- Carries a trolley's deck board across the frame, between the two side rails.
- Datum: middle of the member, on the underside.
- Side rails: inner faces at ±274.6 mm, undersides level with this part.
- Board: 12 mm thick. Its underside lies 38.1 mm above the datum and needs a flat seat.
- Castor plates overlap the underside by 10 mm along one edge, from 161 mm outwards to each end. This applies to two of the three members in a trolley.
- Load: 4.0 kN spread along the length, at 1.5 times the rated load.
- Washed-down indoor floors; no trapped water.
- Quantity: 4,500 a year.

Spread over 549 mm, 4.0 kN gives 4,000 x 0.549 / 8 = 275 Nm at mid-span. A 38.1 x 25.4 x 1.5 mm box tube in S355 has a modulus of about 1,810 mm³, so it sees 152 MPa, well below yield. Its height is exactly the distance from the frame's underside to the board, so no packing is needed, and its flat top is the seat.

The tube is sawn square to 549.2 mm, the full distance between the rails. The welding jig closes the rails onto its ends, and no coping is needed.

Two 5 mm holes in the underside, 140 mm either side of the middle, let gas out during welding and water out later. They sit just inboard of the castor plates.

The model, in OpenSCAD:

```openscad
// Cross member, along x. Origin: centre of the tube, half its height above the brief's datum.

$fn = 96;

WIDTH = 600;
RAIL_W = 25.4;
TUBE_EDGE_R = 3;
CROSS_W = 25.4;
CROSS_H = 38.1;
CROSS_WALL = 1.5;
VENT_D = 5;
VENT_Y = 140;
INNER_Y = WIDTH / 2 - RAIL_W;
CROSS_L = 2 * INNER_Y;  // the jig's clamps close the side rails onto the cross members
eps = 0.01;

// Bar along x, centred, with its four long edges rounded
module rounded_bar(length, width, height, r) {
    rotate([90, 0, 90])
        linear_extrude(length, center = true)
            offset(r)
                square([width - 2 * r, height - 2 * r], center = true);
}

module bore() {
    rounded_bar(
        CROSS_L + 2 * eps,
        CROSS_W - 2 * CROSS_WALL,
        CROSS_H - 2 * CROSS_WALL,
        TUBE_EDGE_R - CROSS_WALL
    );
}

// Vents go through the bottom wall only
module vents() {
    for (x = [-VENT_Y, VENT_Y])
        translate([x, 0, -CROSS_H / 2 - eps])
            cylinder(d = VENT_D, h = 2 * CROSS_WALL + eps);
}

module tube() {
    difference() {
        rounded_bar(CROSS_L, CROSS_W, CROSS_H, TUBE_EDGE_R);
        bore();
        vents();
    }
}

tube();
```
